If a reversing floor scrubber pushes its operator against a wall, his body presses this bar and a switch behind it sends the machine forward. Taking the middle of the bar's place on the console's upright rear wall as datum, the switch stands there with its sprung plunger 18 mm proud and able to move 6 mm, and M6 threads lie 70 to either side; the wall is flat for 111 to either side, 46 upward and 77 downward, and rounded beyond. The bar must come back by itself, take a 300 N lean without harming the switch, and have no edges that hurt; 600 a year, in a damp place.

The bar needs a broad face, a guide and a stop that protects the switch. A shallow channel gives all three: 2 mm S235, laser cut, bent twice and powder coated.

It is 200 wide and 56 high, so a body meets it without aiming. Its web stands 20 off the wall, which puts the inner face just on the 18 mm plunger. The flanges end 5 from the wall: after 5 mm they land on it and carry the lean, before the plunger has used its 6 mm.

Two 9 mm holes, 70 either side of the middle, slide on 8 mm shoulder screws. Their heads hold the bar against the plunger's spring. But the heads are 5.5 high: they stand that far in front of the web, and 10.5 when the bar is pressed home, so a bare web would push the operator onto two steel studs. A 15 mm pad of solid rubber, 196 by 44, is therefore glued over the flat of the web after coating, with 18 mm holes round the heads; they stay 4.5 below its face even then. The play lets the bar tilt a little when it is pressed at one end. The bends turn the long edges toward the wall, away from the operator, but the short ends would stay cut edges, softened only by the coating. So the flat blank has corners of radius 3, and its whole outline is rounded to 0.9 on both faces before it is bent and coated. That is nearly a half circle; two rounds of 1 would meet in the 2 mm sheet.

CAD program (OpenSCAD, mm):

```openscad
// Belly bar, drawn lying down: the origin is the datum on the wall, z points off the wall toward the operator, and y points up.

$fn = 96;

SIDES = [1, -1];
PANEL_T = 2;
BELLY = [200, 56, 20];
BELLY_PINS = 70;
BELLY_TRAVEL = 5;
PAD = [196, 44, 15];
PAD_HOLE = 18;
CORNER_R = 3;  // of the blank
EDGE_R = 0.9;  // two edge rounds of 1 would meet in the sheet

wide = BELLY[0];
high = BELLY[1];
deep = BELLY[2];

eps = 0.01;

// The bent sheet: inside radii of 1.5 t, outside radii of 2.5 t
bend_r = 2 * PANEL_T;  // to the middle of the sheet
bend_y = high / 2 - 2.5 * PANEL_T;
bend_z = deep - 2.5 * PANEL_T;

// Section through the sheet, with its edges rounded
module section(width) {
    offset(r = EDGE_R)
        offset(delta = -EDGE_R)
            square([width, PANEL_T], center = true);
}

// Rounded corner of the blank, as a disc that stands in the flange
module corner() {
    rotate([90, 0, 0])
        rotate_extrude()
            intersection() {
                section(2 * CORNER_R);
                translate([0, -PANEL_T])
                    square([2 * CORNER_R, 2 * PANEL_T]);
            }
}

module flange() {
    translate([0, bend_y + bend_r, 0])
        hull() {
            for (s = SIDES)
                translate([s * (wide / 2 - CORNER_R), 0, BELLY_TRAVEL + CORNER_R])
                    corner();
            translate([0, 0, bend_z])
                linear_extrude(eps)
                    section(wide);
        }
}

module bend() {
    translate([0, bend_y, bend_z])
        rotate([90, 0, 90])
            rotate_extrude(angle = 90)
                translate([bend_r, 0])
                    rotate(90)
                        section(wide);
}

// The rounding runs on round the whole outline
module sheet() {
    translate([0, 0, deep - PANEL_T / 2])
        rotate([90, 0, 0])
            linear_extrude(2 * (bend_y + eps), center = true)
                section(wide);
    for (a = [0, 180])
        rotate(a) {
            bend();
            flange();
        }
}

module bar() {
    difference() {
        sheet();

        // Holes for the pins
        for (s = SIDES)
            translate([s * BELLY_PINS, 0, deep - PANEL_T - eps])
                cylinder(d = 9, h = PANEL_T + 2 * eps);
    }
}

// The pad of solid rubber, glued on; it is drawn in one with the steel, which is bar alone
module pad() {
    translate([0, 0, deep - eps])
        linear_extrude(PAD[2] + eps)
            difference() {
                square([PAD[0], PAD[1]], center = true);
                for (s = SIDES)
                    translate([s * BELLY_PINS, 0])
                        circle(d = PAD_HOLE);
            }
}

union() {
    bar();
    pad();
}
```
